An underwater cleaning robot has a flooded hull and must stay upright while it sinks. Two blocks, one high on each side, provide the lift.

- Each gives 0.18 to 0.25 kg of lift in water; more would cost the tracks their grip.
- It sits on a nearly flat deck, over two round bosses 200 mm apart. They are 9.8 mm thick at the foot and taper upward.
- The bosses' tops are 22 mm above the block's underside. Each takes a 4.8 mm screw with a washer 15 mm across and 1.2 mm thick.
- Room: 22 mm to either side of the line through the bosses, 135 mm each way from their middle, and 40 mm above the deck.
- Depth to 5 m, chlorinated water.
- 4,000 a year.

Lift without a shell that could leak calls for closed-cell foam. It is expanded in a two-part mould, which also forms the holes.

A block of 34 × 240 × 30 mm holds 0.225 l after its tapers and holes. At 60 kg/m³ it weighs 14 g, so it lifts 0.21 kg, inside the range. How much it loses to pressure at 5 m is to be tested.

Two 10.2 mm holes slip over the bosses. At 22.4 mm above the underside they widen to 18 mm, leaving a ledge for the 15 mm washers. The screws tighten on the bosses, not on the foam, so the washers press the ledge by 0.4 mm at most. The sides taper by 2° and the top edges are rounded by 3 mm.

The part in FreeCAD (millimetres):

```python
"""Hull float."""

import math
import FreeCAD as App
import Part
from FreeCAD import Vector

DRAFT = 0.75
FLOAT_PEGS = (-100, 100)
FLOAT_Z = 245
FLOAT_SEAT = 267
HULL_FLOAT = (34, 240, 30)  # the floats right the robot and leave it heavy enough to grip


def slope(angle):
    return math.tan(math.radians(angle))


def peg(d, length, at=(0, 0, 0), draft=DRAFT):
    """A round pin of diameter d at its root, which narrows by the draft."""
    return Part.makeCone(d / 2, d / 2 - length * slope(draft), length, Vector(*at))


def contour(half_u, half_v, r, inset=0.0, z=0.0):
    """A closed rectangle with rounded corners, moved inward by inset."""
    u, v, radius = half_u - inset, half_v - inset, r - inset
    m = radius * (1 - math.sqrt(0.5))
    arcs = [
        (Vector(-u, -v + radius, z), Vector(-u + m, -v + m, z), Vector(-u + radius, -v, z)),
        (Vector(u - radius, -v, z), Vector(u - m, -v + m, z), Vector(u, -v + radius, z)),
        (Vector(u, v - radius, z), Vector(u - m, v - m, z), Vector(u - radius, v, z)),
        (Vector(-u + radius, v, z), Vector(-u + m, v - m, z), Vector(-u, v - radius, z)),
    ]
    edges = []
    for (start, middle, end), following in zip(arcs, arcs[1:] + arcs[:1]):
        edges.append(Part.Arc(start, middle, end).toShape())
        edges.append(Part.LineSegment(end, following[0]).toShape())
    return Part.Wire(edges)


def drafted(half_u, half_v, r, start, end, draft=DRAFT):
    """An outline carried from one level to another, narrowing by the draft."""
    ends = [contour(half_u, half_v, r, 0, start), contour(half_u, half_v, r, abs(end - start) * slope(draft), end)]
    return Part.makeLoft(ends, True, True)


width, length, height = HULL_FLOAT
block = drafted(width / 2, length / 2, 10, 0, height, 2)
block = block.makeFillet(3, [e for e in block.Edges if e.CenterOfMass.z > height - 0.001])
for y in FLOAT_PEGS:
    block = block.cut(peg(10.2, 25, (0, y, 0)))
    block = block.cut(peg(18, 35, (0, y, FLOAT_SEAT - FLOAT_Z + 0.4), draft=-2))

result = block
Part.show(result)
```
